One of two opposed jaws with which a robot picks up fry baskets. Each basket has a metal block on its handle, and each jaw takes one end of it.

x counts from the middle between the jaws:
- The block is 40 mm long in x, 30 mm wide and 18 mm high. All edges of its ends are bevelled by 7 mm at 45°. An 8 mm thick stem leaves its middle.
- With the jaws shut, the block is centred on x = 0, 19 mm above the finger that carries the jaw. It stands turned by 16° about x.
- The finger has two M5 threads at x = 50, 26 mm apart. The jaws open by 20 mm each.
- A basket may stand 8 mm off its place.
- 250 N closing force. Basket and food: 3.2 kg, with 5 Nm about x. The load must not push the jaws open.
- Hot oil vapour, frequent washing.
- 50 a year, and as many for the opposite side.

If the bevels carried the load, it would wedge the jaws apart. The socket's walls therefore run parallel to the closing direction: they take weight and moment, and the 250 N only keep the jaws shut.

The socket is 30.2 x 18.2 mm, 0.2 mm larger than the block, and turned by 16°. It is 14 mm deep and starts at x = 6, so the block fills it and the stem has 2 mm on either side. A lead-in widens the mouth by 2.5 mm all round. With the block's bevels it catches a basket up to 9.6 mm off across x.

Along x the open jaws start at x = 26, 6 mm beyond the block's ends. A basket 8 mm off that way is touched by one jaw as they come down over it, but 2 mm in on the block's 7 mm bevel, which slides it aside. With friction of 0.2 on the bevel and 0.3 under the full basket, 26 N from above is enough for that. So up to 6 + 7 = 13 mm is caught along x.

A cutter leaves round corners where the block has square ones. A 7.8 mm hole in each corner clears them.

The jaw is milled from 6061, 62 x 50 x 38 mm, which leaves about 2 mm of wall at the tightest corner. Hard anodising resists the block's rubbing. Two sunk M5 screws hold it, so that it can be changed when worn. Their holes let each jaw sit 0.25 mm off, more than the socket's play allows, so they are tightened with the jaws shut on a loose block.

The part in FreeCAD (millimetres):

```python
"""Jaw. The slopes of the basket's block (DIAMOND) lead it into a rectangular socket. The walls then carry the basket's weight and moments, and none of these tends to open the jaws."""

import FreeCAD as App
import Part
from FreeCAD import Vector

HAND_LEAN = 16
FINGER_SCREWS = [(50, -13), (50, 13)]
JAW_WIDTH = 50
JAW_HEIGHT = 38
JAW_OUT = 68
JAW_TIP = 6
JAW_PLAY, JAW_MOUTH, JAW_RELIEF = 0.2, 2.5, 7.8  # of the socket: play, lead-in and corner holes
DIAMOND = 20
DIAMOND_WIDTH = 30
DIAMOND_HEIGHT = 18
CLEAR = {2.5: 2.9, 3: 3.4, 4: 4.5, 5: 5.5, 6: 6.6, 8: 9, 10: 11}
COUNTERBORE = {3: 6.2, 4: 7.8, 5: 9.5, 6: 10.8, 8: 14}


def corners(size, edge):
    return [(x * (size[0] / 2 - edge), y * (size[1] / 2 - edge)) for x in (-1, 1) for y in (-1, 1)]


def rectangle(x, width, height):
    """A closed wire across the x axis."""
    y, z = width / 2, height / 2
    return Part.makePolygon([Vector(x, -y, -z), Vector(x, y, -z), Vector(x, y, z), Vector(x, -y, z), Vector(x, -y, -z)])


def counterbored(size, mouth, bearing, end, at):
    tools = []
    for x, y in at:
        tools.append(Part.makeCylinder(COUNTERBORE[size] / 2, mouth - bearing, Vector(x, y, bearing)))
        tools.append(Part.makeCylinder(CLEAR[size] / 2, mouth - end, Vector(x, y, end)))
    return tools


JAW_SOCKET = (DIAMOND_WIDTH + JAW_PLAY, DIAMOND_HEIGHT + JAW_PLAY)


def jaw_face(hand):
    """The socket stands upright in the leaning hand; hand: 1 for the first jaw, -1 for the one opposite."""
    return App.Placement(Vector(JAW_TIP, 0, JAW_HEIGHT / 2), App.Rotation(Vector(1, 0, 0), hand * HAND_LEAN))


hand = 1

face, depth = jaw_face(hand), DIAMOND - JAW_TIP
part = Part.makeBox(JAW_OUT - JAW_TIP, JAW_WIDTH, JAW_HEIGHT, Vector(JAW_TIP, -JAW_WIDTH / 2, 0))

# The socket is drawn from the jaw's face inwards, along x
socket = [Part.makeBox(depth, JAW_SOCKET[0], JAW_SOCKET[1], Vector(0, -JAW_SOCKET[0] / 2, -JAW_SOCKET[1] / 2))]
socket.append(Part.makeLoft([
    rectangle(0, JAW_SOCKET[0] + 2 * JAW_MOUTH, JAW_SOCKET[1] + 2 * JAW_MOUTH),
    rectangle(JAW_MOUTH, *JAW_SOCKET),
], True, True))
for y, z in corners(JAW_SOCKET, 0):
    socket.append(Part.makeCylinder(JAW_RELIEF / 2, depth, Vector(0, y, z), Vector(1, 0, 0)))
for tool in socket:
    part = part.cut(tool.transformed(face.toMatrix()))

for tool in counterbored(5, JAW_HEIGHT, 20, 0, FINGER_SCREWS):
    part = part.cut(tool)

result = part.removeSplitter()
Part.show(result)
```
